All cables and air of a robot arm enter through this plate, which closes a 256 × 140 mm opening in the rear of the cast base over a foam gasket. From the opening's centre, seen from outside, the base has eight M6 threads on 280 × 110 mm and 140 × 166 mm. The plate carries a signal socket at (−102, 0) with M4 screws on 32 × 103 mm, a power socket at (−26, 0) with M4 screws on 32 × 130 mm, and a battery box at (64, 8) with M4 screws on 40 × 90 mm and its lead at (64, −22). An M18 air union sits at (108, −52), and a circuit board hangs inside on M3 stand-offs, 100 × 66 mm about the battery's centre. The power socket brings in 200 V; its earth contacts bond the plate, and the cable screens are earthed through the board's stand-offs. Plugs are pulled often, in oil mist; 2,000 plates a year.

A flat piece with many openings suits laser cutting. S355, 6 mm thick, gives the M4 screws six millimetres of thread, so the sockets and battery box need no nuts behind the plate, and the sockets can be changed from outside. The battery box unscrews from there too, but its lead plugs into the board inside, so the plate must come off to change it.

The outline is 300 × 186 mm. That leaves 22 mm of land beside the opening and 23 mm above and below it for the gasket, with screws no more than 140 mm apart. The sockets pass through cut-outs of 35 × 86 and 35 × 113 mm, between their screws. The battery lead has a 10 mm hole and the air union an 18.2 mm one.

Screw holes are drilled and tapped in a jig after cutting. The plate is then tumbled, which takes burr and oxide off the cut edges, and powder coated against the oil. Plugs keep the powder out of all M3 and M4 threads, which it would jam. Masks leave bare steel outside under the power socket's whole flange, 45 × 142 mm for a flange of 43 × 140, and inside in 8 mm circles about the stand-offs' four threads, because the plate and the cable screens are earthed there. Smaller spots under the flange would not do: it would rest on the powder round them and not touch the steel.

CAD program (CadQuery, mm):

```python
"""Connector plate."""

import cadquery as cq

PANEL_SIZE, PANEL_T = (300, 186), 6
BATTERY_AT, AIR_AT = (64, 8), (108, -52)  # on the connector plate
SOCKETS = {"Signal": ((-102, 0), 103), "Power": ((-26, 0), 130)}  # place and screw pitch of the size 16B and 24B housings, with room for their hoods' levers


def corners(wide, long, about=(0, 0)):
    return [(about[0] + a * wide / 2, about[1] + b * long / 2) for a, b in ((1, 1), (-1, 1), (-1, -1), (1, -1))]


PANEL_BOLTS = [*corners(280, 110), *corners(140, 166)]
SOCKET_BOLTS = [p for at, pitch in SOCKETS.values() for p in corners(32, pitch, at)]
BATTERY_BOLTS = corners(40, 90, BATTERY_AT)

# diameter and places of the through holes
PANEL_CUTS = [
    (6.6, PANEL_BOLTS),
    (4, SOCKET_BOLTS + BATTERY_BOLTS),
    (3, corners(100, 66, BATTERY_AT)),
    (18.2, [AIR_AT]),
    (10, [(BATTERY_AT[0], -22)]),
]

plate = (
    cq.Workplane("XY")
    .rect(*PANEL_SIZE)
    .extrude(PANEL_T)
    .edges("|Z")
    .fillet(10)
)

for at, pitch in SOCKETS.values():
    # cut-outs of the size 16B and 24B bulkhead housings
    cutout = (
        cq.Workplane("XY")
        .center(*at)
        .rect(35, pitch - 17)
        .extrude(PANEL_T)
        .edges("|Z")
        .fillet(3)
    )
    plate = plate.cut(cutout)

for d, points in PANEL_CUTS:
    plate = plate.faces(">Z").workplane(origin=(0, 0, 0)).pushPoints(points).hole(d)

result = plate
```
